This bracket joins a robot's left elbow drive to its forearm. From the elbow axis (x outward, y backward, z up), the drive's fixed face lies at x 22 and looks outward. It is 70 mm in diameter, with a 57 mm spigot 1.5 high, and six M3 screws on a 63 mm circle, two of them at z 0, reach 5.5 mm beyond it; the drive lies inboard. The forearm's roll drive has its output at z −47, looking up, centred on x 0, y 20: a 14 mm pilot 2 high, four M3 threads on a 24 mm circle at 45° to x and y, and a cable through the middle. Cover screws, all M3, meet the bracket at x 29 (y 20, z −35 and y 32, z −26) and at x −22 (y 10, z −43.5). The upper arm's plate begins at x 33; its 50 mm hub reaches in to x 24. Peak torque: 37 N m; 500 a year.

Two drive faces at right angles must stay square under 37 N m, so I mill the bracket in one piece from 7075. It is an L. A 7 mm plate from x 22 to 29 takes the drive's spigot in a 57 mm bore; its threads use the 5.5 mm that the screws offer, and it stays 4 mm clear of the upper arm's plate and 3.5 mm clear of the hub in the bore.

The foot, also 7 mm thick, runs inward under the drive with 5 mm between them. It is 32 mm wide. Elbow torque twists it where it leaves the plate: 37,000 / (0.285 × 32 × 7²) = 83 MPa, which 7075 bears easily. A 14 mm recess centres the roll drive's output, and a 9 mm hole passes the cable. The plate tapers from the ring to the foot's width. The cover screws go straight into the plate and the foot's end, so no extra lugs are needed. Three set-ups reach everything.

The part in FreeCAD (millimetres):

```python
"""Left elbow bracket."""

import math
import FreeCAD as App
import Part
from FreeCAD import Vector

X, Z = Vector(1, 0, 0), Vector(0, 0, 1)
LEAD = 0.5  # lead-in chamfer
PITCH = {3: 0.5}
TAP_DRILL = {3: 2.5}
CLEAR = {3: 3.4}
POST_THREAD = 6
FOREARM_DROP = 47
ELBOW_AHEAD = 20  # the elbow's axis lies before those of upper arm and forearm, so that the arm folds far
CASE_C = {"d": 70, "body": 57, "circle": 63, "bolt": 3, "bolts": 6}
CASE_F = {"out_circle": 24, "out_bolt": 3, "out_bolts": 4, "pilot": 14}
PILOT = 2
ELBOW_RING = (22, 29)
ELBOW_BASE = 7
ELBOW_HEEL = -22
ELBOW_SCREWS = [(20, -35), (32, -26)]
WAY = {"x": X, "z": Z}


def spot(axis, at, level):
    return Vector(level, at[0], at[1]) if axis == "x" else Vector(at[0], at[1], level)


def circle_of(d, count, at=(0, 0), turn=0.5):
    """Points on a bolt circle; the first lies that share of a step from the first axis."""
    return [(at[0] + d / 2 * math.cos(a), at[1] + d / 2 * math.sin(a)) for a in (math.tau * (k + turn) / count for k in range(count))]


def lobes(circles, level):
    """The face across x that runs anticlockwise round circles (y, z, radius)."""
    def on_circle(circle, a):
        u, v, r = circle
        return spot("x", (u + r * math.cos(a), v + r * math.sin(a)), level)

    following = circles[1:] + circles[:1]
    angles = []
    for (u0, v0, r0), (u1, v1, r1) in zip(circles, following):
        angles.append(math.atan2(v1 - v0, u1 - u0) - math.acos((r0 - r1) / math.hypot(u1 - u0, v1 - v0)))
    edges = []
    for c0, c1, a, b in zip(circles, following, angles, angles[1:] + angles[:1]):
        sweep = (b - a) % math.tau
        end = on_circle(c1, a)
        edges.append(Part.LineSegment(on_circle(c0, a), end).toShape())
        edges.append(Part.Arc(end, on_circle(c1, a + sweep / 2), on_circle(c1, b)).toShape())
    return Part.Face(Part.Wire(edges))


def holes(axis, points, d, mouth, end, lead=0):
    way = WAY[axis] * math.copysign(1, end - mouth)
    tools = []
    for p in points:
        start = spot(axis, p, mouth)
        tools.append(Part.makeCylinder(d / 2, abs(end - mouth), start, way))
        if lead:
            tools.append(Part.makeCone(d / 2 + lead, d / 2, lead, start, way))
    return tools


def tapped(axis, points, size, mouth, end):
    """Blind threads, drilled three pitches deeper."""
    drilled = end + math.copysign(3 * PITCH[size], end - mouth)
    return holes(axis, points, size, mouth, end) + holes(axis, points, TAP_DRILL[size], end, drilled)


def drive_seat(c, axis, at, face, back, turn=0.5):
    """The bore and the threads that take a drive's housing."""
    return (holes(axis, [at], c["body"], face, back, LEAD)
            + holes(axis, circle_of(c["circle"], c["bolts"], at, turn), c["bolt"], face, back))


def output_seat(c, axis, at, face, back):
    """The pilot recess, the cable way and the bolt holes that meet a drive's output."""
    return (holes(axis, [at], c["pilot"], face, face + math.copysign(PILOT + LEAD, back - face), LEAD)
            + holes(axis, [at], c["pilot"] - 5, face, back)
            + holes(axis, circle_of(c["out_circle"], c["out_bolts"], at), CLEAR[c["out_bolt"]], back, face))


ELBOW_POST = (10, ELBOW_BASE / 2 - FOREARM_DROP)

(inner, outer), front, back = ELBOW_RING, ELBOW_AHEAD - 16, ELBOW_AHEAD + 16

ring = lobes([(0, 0, CASE_C["d"] / 2), (front, 1 - FOREARM_DROP, 1), (back, 1 - FOREARM_DROP, 1)], inner).extrude(X * (outer - inner))

base = Part.makeBox(inner - ELBOW_HEEL, back - front, ELBOW_BASE, Vector(ELBOW_HEEL, front, -FOREARM_DROP))
heel_corners = [e for e in base.Edges if e.BoundBox.XMax < ELBOW_HEEL + 0.01 and e.BoundBox.ZLength > ELBOW_BASE - 0.01]
base = base.makeFillet(2, heel_corners)

bracket = ring.fuse(base).removeSplitter()
bracket = bracket.cut(drive_seat(CASE_C, "x", (0, 0), inner, outer, turn=0))
bracket = bracket.cut(output_seat(CASE_F, "z", (0, ELBOW_AHEAD), -FOREARM_DROP, ELBOW_BASE - FOREARM_DROP))
bracket = bracket.cut(tapped("x", [ELBOW_POST], 3, ELBOW_HEEL, ELBOW_HEEL + POST_THREAD))
bracket = bracket.cut(holes("x", ELBOW_SCREWS, 3, outer, inner))

result = bracket.removeSplitter()
Part.show(result)
```
